Four flat arms, 10 mm thick, meet at the middle of a quadcopter between two plates, and this piece sets their angles and depth. From the centre, the arms lie on the 45° diagonals; each ends in a tongue 16 mm wide, with 1 mm corner radii, whose tip is 16 mm out and is split by a notch 6.6 mm wide, which clears a screw head. Two M4 screws pass at (±25, 0), and two 3 mm dowels at (0, ±20) stand out of both faces to line up the plates. Nut flanges limit the room to ±27 mm in y, and the plates' waist to ±31.7 mm in x. Each arm can twist about the vertical with 1.5 N m. The arms must slide in and out by hand. We need 1,000 a year for outdoor use.

The plates must clamp arms and key together, so the key is 10 mm thick and routed from the same 7075-T6 plate as its arms: two plates sold as 10 mm can differ by some tenths, and the thicker part would then take the clamping. Its slots are 16.1 mm wide, which leaves 0.05 mm a side for sliding, and end 15.95 mm from the centre as the arms' stop. Bare 7075 corrodes outdoors, so the key is anodised like the arms, 15 µm thick; the coats on key and tongue take about 0.015 mm of the play on each side.

A round cutter can't leave a sharp inside corner, so each slot end has two reliefs of 2.2 mm radius that clear the tongue's corners. Between the reliefs and the notch, the tongue's tip keeps two lands about 0.7 mm wide to stop on, enough for a push by hand. The reliefs narrow the cross to 9.9 mm at its necks, which is ample for 1.5 N m. The slot mouths are rounded 1.5 mm, to lead the tongues in.

The dowel holes are reamed to 2.98 mm after anodising, so the dowels press in and stay with the key. The screws have 4.2 mm clearance holes, because the dowels do the locating. The outline is 62 x 51 mm, 1.5 mm short of the nut flanges. A 5 mm hole marks the centre.

CAD program (CadQuery, mm):

```python
"""Arm key."""

import math

import cadquery as cq

ARM_T = 10
M4_HOLE = 4.2
TONGUE_W = 16
TONGUE_START = 16
KEY_SCREW_X, KEY_X, KEY_Y, KEY_PLAY, KEY_RELIEF = 25, 31, 25.5, 0.05, 2.2
DOWEL_Y = 20
DOWEL_D = 3
DOWEL_PRESS = 0.02
CENTRE_HOLE = 5


def pair(x, y):
    return [(x, y), (-x, y)]


KEY_BOLTS = pair(KEY_SCREW_X, 0)
DOWELS = [(0, DOWEL_Y), (0, -DOWEL_Y)]

start, half = TONGUE_START - KEY_PLAY, TONGUE_W / 2 + KEY_PLAY
slot = (
    cq.Workplane("XY", origin=(start, 0, 0))
    .box(2 * KEY_X, 2 * half, ARM_T, centered=(False, True, False))
    .pushPoints([(KEY_RELIEF / 2, half - KEY_RELIEF / 2), (KEY_RELIEF / 2, KEY_RELIEF / 2 - half)])
    .circle(KEY_RELIEF)
    .extrude(ARM_T)
)

key = cq.Workplane("XY").box(2 * KEY_X, 2 * KEY_Y, ARM_T, centered=(True, True, False))
for angle in (45, 135, 225, 315):
    key = key.cut(slot.rotate((0, 0, 0), (0, 0, 1), angle))

key = (
    key.edges("|Z")
    .filter(lambda e: math.hypot(e.Center().x, e.Center().y) > KEY_Y)
    .fillet(1.5)
)

result = (
    key.faces(">Z")
    .workplane(origin=(0, 0, 0))
    .hole(CENTRE_HOLE)
    .pushPoints(KEY_BOLTS)
    .hole(M4_HOLE)
    .pushPoints(DOWELS)
    .hole(DOWEL_D - DOWEL_PRESS)
)
```
